The lid of a cube-turning robot carries its frame and motors, about 2 kg. Origin: the cube's vertical axis at the lid's underside, y to the rear.

- Edge strips: inner faces 234 apart, centred on y = -18, with grooves 2 deep and 3.2 wide along the underside.
- Uprights along ±x and ±y: 4 mm shoulder screws 56 and 78 out, 9 to either side, sliding 8 outward.
- Centre pedestal: M3 screws at (15.5, 15.5) and (-15.5, -15.5).
- Lead plugs, 12.4 x 5, pass at (78, 27), (-27, 82), (-41, 72), (27, 78) and (66, 41). A sixth lead rises at (26.5, -78), beside an upright that covers x = ±22.5.
- Display below, at (-74.5, -103.5), its board 0.5 under the lid: bezel 71.3 x 24.3; screws 2.2 on 75 x 31; pins 1.4 proud along y = -88; backlight 3 proud at the bezel's right end.
- Ten a year.

The panel needs stiffness at low weight and many openings, so it is 6 mm plywood, cut on the router from both faces. With 20 N in the middle of a 234 mm span it sags about 0.2 mm, before allowing for the slots.

Round the edge a tongue 3 mm thick stands out 1.8 mm into the strips' grooves.

Each shoulder screw runs in a slot of 12.3 x 4.6 mm: 8 of travel, the 4 mm shoulder and 0.3 of play. The slot's outer end is the stop. Five slots of 16 x 7 pass the lead plugs. The sixth slot lies under the upright, and a 4 mm neck leads from it to a 6 mm hole where the lead comes up, so that little more than this hole shows.

The display's window is 72 x 25. Pockets from below, 2 mm deep over the pins and 3 over the backlight, let the board sit close. Its screws get 1.6 mm pilot holes, 4.5 deep, which stay blind. A shallow recess lies beside the window.

The model, in CadQuery:

```python
"""Lid panel. Underside on z = 0, the robot's axis at the origin."""

import cadquery as cq

LID_Y = -18  # middle of the lid, in front of the cube
CHAMFER = 0.5  # round the panel's top edge
M3_CLEAR = 3.4
MOTOR_PITCH = 31
TRAVEL = 8  # how far each pillar slides outward
GUIDE_X, GUIDE_PITCH, GUIDE_PLAY = (56, 78), 18, 0.3
SHOULDER_D = 4
GUIDE_SLOT = (TRAVEL + SHOULDER_D + GUIDE_PLAY, SHOULDER_D + 2 * GUIDE_PLAY)
LID_S = 242
SKIRT_T = 4
PANEL_T = 6
PANEL_S = LID_S - 2 * SKIRT_T
GROOVE = 2  # depth of grooves and rebates
WOOD_PLAY = 0.2
TONGUE_T, PANEL_R = 3, 4
CUTTER_R = 1.5
LEAD_HOLE, LEAD_NECK = 6, 4  # the front motor's hole, and the neck that leads into it from under the pillar
LEAD_HOLES = {"front": (26.5, -78), "right": (78, 27), "back": (-27, 82), "left": (-41, 72), "bottom": (27, 78), "top": (66, 41)}
PLUG_SLOT, KEYHOLE_X = (16, 7), 18.5  # passes a motor's plug
PLUG_SLOTS = [(KEYHOLE_X if name == "front" else x, y, 0 if name in ("right", "top") else 90) for name, (x, y) in LEAD_HOLES.items()]
NOTCH_Y, NOTCH_L, NOTCH_W, NOTCH_DEEP = -99, 11, 4.5, 2  # the recess beside the display
LCD_AT = (-74.5, -103.5)
LCD_PITCH = (75, 31)
BEZEL_W = 71.3
WINDOW = (72, 25)
LCD_PILOT, LCD_PILOT_L = 1.6, 4.5
BACKPACK_AT = (-13, 7.8)
LCD_POCKETS = [((LCD_AT[0] + BACKPACK_AT[0], LCD_AT[1] + LCD_PITCH[1] / 2 - 1), 43, 7, 2), ((LCD_AT[0] + BEZEL_W / 2 + 1, LCD_AT[1]), 9, 19, 3)]
MOTOR_HOLES = [(x * MOTOR_PITCH / 2, y * MOTOR_PITCH / 2) for x, y in ((1, 1), (-1, -1), (-1, 1), (1, -1))]
PEDESTAL_HOLES = MOTOR_HOLES[:2]
GUIDES = [(x, side * GUIDE_PITCH / 2) for x in GUIDE_X for side in (-1, 1)]
GUIDE_SLOTS = [(x + (TRAVEL - GUIDE_PLAY) / 2, y) for x, y in GUIDES]  # the right pillar's; their outer ends stop it
LCD_HOLES = [(LCD_AT[0] + x * LCD_PITCH[0] / 2, LCD_AT[1] + y * LCD_PITCH[1] / 2) for x in (-1, 1) for y in (-1, 1)]


def rounded_block(at, length, width, height, radius, z=0):
    """A block with rounded upright edges, centred on at, its underside on z."""
    return (
        cq.Workplane("XY", origin=(at[0], at[1], z))
        .rect(length, width)
        .extrude(height)
        .edges("|Z")
        .fillet(radius)
    )


reach = PANEL_S + 2 * (GROOVE - WOOD_PLAY)
panel = (
    cq.Workplane("XY", origin=(0, LID_Y, 0))
    .rect(PANEL_S, PANEL_S)
    .extrude(PANEL_T)
    .faces(">Z")
    .edges()
    .chamfer(CHAMFER)
)
panel = panel.union(rounded_block((0, LID_Y), reach, reach, TONGUE_T, PANEL_R))  # tongue

panel = panel.cut(rounded_block(LCD_AT, *WINDOW, PANEL_T, CUTTER_R))

lead_x, lead_y = LEAD_HOLES["front"]
panel = panel.cut(cq.Workplane("XY").moveTo(lead_x, lead_y).circle(LEAD_HOLE / 2).extrude(PANEL_T))
panel = panel.cut(
    cq.Workplane("XY")
    .moveTo((lead_x + KEYHOLE_X) / 2, lead_y)
    .rect(lead_x - KEYHOLE_X, LEAD_NECK)
    .extrude(PANEL_T)
)
for x, y, turn in PLUG_SLOTS:
    panel = panel.cut(cq.Workplane("XY").moveTo(x, y).slot2D(*PLUG_SLOT, turn).extrude(PANEL_T))

guide_slots = cq.Workplane("XY").pushPoints(GUIDE_SLOTS).slot2D(*GUIDE_SLOT).extrude(PANEL_T)
for turn in (0, 90, 180, 270):
    panel = panel.cut(guide_slots.rotate((0, 0, 0), (0, 0, 1), turn))

panel = panel.cut(cq.Workplane("XY").pushPoints(PEDESTAL_HOLES).circle(M3_CLEAR / 2).extrude(PANEL_T))

for at, length, width, depth in LCD_POCKETS:
    panel = panel.cut(rounded_block(at, length, width, depth, CUTTER_R))

panel = panel.cut(
    rounded_block((-PANEL_S / 2, NOTCH_Y), 2 * NOTCH_W, NOTCH_L, NOTCH_DEEP, CUTTER_R, z=PANEL_T - NOTCH_DEEP)
)
panel = panel.cut(cq.Workplane("XY").pushPoints(LCD_HOLES).circle(LCD_PILOT / 2).extrude(LCD_PILOT_L))

result = panel
```
